Design the spring that throws the contacts of a snap switch. Two work side by side, one on each side of a sliding pin, so 400,000 a year.

It stands in compression between two 90° notches, one in the pin and one in the contact carrier, and its ends rock in them. At rest the ends are 3.98 mm apart and the notches 0.9 mm out of line. As the pin moves, the distance falls to 3.88 mm and then grows to about 4.1 mm. It must push with about 2 N at rest, no more than 2.2 N at the shortest and at least 1.5 N at the longest.

Room: 5.3 mm high between the carrier's floor and the bridge. Between the notches the body may bulge to one side only, toward the switch's head, by up to 4.4 mm from the line of its ends and 3.6 mm wide. Dry, -15 to 70 °C.

A force that stays between 1.5 and 2.2 N while the length changes needs a soft spring with much preload. A straight blade of 4 mm would be far too stiff, so the strip makes a loop: two feet in line and an omega 3.5 mm high between them.

The loop's height is the lever. At 2.2 N the crown carries 2.2 x 3.5 = 7.7 N mm. Strip 5 mm wide and 0.1 mm thick has a section modulus of 0.0083 mm³, so the stress is about 920 MPa. That calls for hard-rolled stainless strip; its life is to be tested.

The width of 5 mm fills the height with 0.15 mm to spare above and below, which keeps the spring upright in its notches. The legs spread by 10° each toward the feet, and all bends have a 0.4 mm inside radius. The feet end square, and their edges rock in the notches.

It is blanked along the strip and formed over a mandrel, each leg 8° wider open than it sits. That opening is the preload.

CAD program (FreeCAD, mm):

```python
"""Snap spring. An omega of strip; its feet lie on x, and their ends stand in the notches."""

import FreeCAD as App
import Part
from FreeCAD import Vector
from math import hypot, radians, sin, tan

PRETRAVEL = 0.9  # of the pin, to the dead centre
PIN_VEE = 0.5
CARRIER_VEE = 4.5
LEAF_T, LEAF_W, LEAF_H, LEAF_R, LEAF_CROWN, LEAF_SPREAD = 0.1, 5, 3.5, 0.4, 0.2, 10
LEAF_FROM, LEAF_TO = PIN_VEE + 0.6 * LEAF_T, CARRIER_VEE - 0.6 * LEAF_T
LEAF_SPAN = hypot(LEAF_TO - LEAF_FROM, PRETRAVEL)
LEAF_SETBACK = (LEAF_R + LEAF_T / 2) * tan(radians(90 - LEAF_SPREAD) / 2)
LEAF_TOP = LEAF_CROWN / 2 + LEAF_SETBACK
LEAF_HEEL = LEAF_TOP + LEAF_H * tan(radians(LEAF_SPREAD))


def strip_side(d):
    """One side of the strip, d above its middle line: its edges and its two ends, from -x to +x."""
    shift = d * tan(radians(90 - LEAF_SPREAD) / 2)
    half = [(LEAF_TOP + shift, LEAF_H + d), (LEAF_HEEL + shift, d), (LEAF_SPAN / 2, d)]
    points = [Vector(x, y, -LEAF_W / 2) for x, y in [(-x, y) for x, y in half[::-1]] + half]
    r_top, r_heel = LEAF_R + LEAF_T / 2 + d, LEAF_R + LEAF_T / 2 - d

    edges = []
    start = points[0]
    for i, r in enumerate([r_heel, r_top, r_top, r_heel], 1):
        corner = points[i]
        back = (points[i - 1] - corner).normalize()
        ahead = (points[i + 1] - corner).normalize()
        angle = back.getAngle(ahead) / 2
        p1 = corner + back * (r / tan(angle))
        p2 = corner + (back + ahead).normalize() * (r / sin(angle) - r)
        p3 = corner + ahead * (r / tan(angle))
        edges += [Part.LineSegment(start, p1).toShape(), Part.Arc(p1, p2, p3).toShape()]
        start = p3
    edges.append(Part.LineSegment(start, points[-1]).toShape())
    return edges, points[0], points[-1]


upper, upper_left, upper_right = strip_side(LEAF_T / 2)
lower, lower_left, lower_right = strip_side(-LEAF_T / 2)
outline = Part.Wire(
    upper
    + [Part.LineSegment(upper_right, lower_right).toShape()]
    + lower[::-1]
    + [Part.LineSegment(lower_left, upper_left).toShape()]
)
leaf = Part.Face(outline).extrude(Vector(0, 0, LEAF_W))

result = leaf
Part.show(result)
```
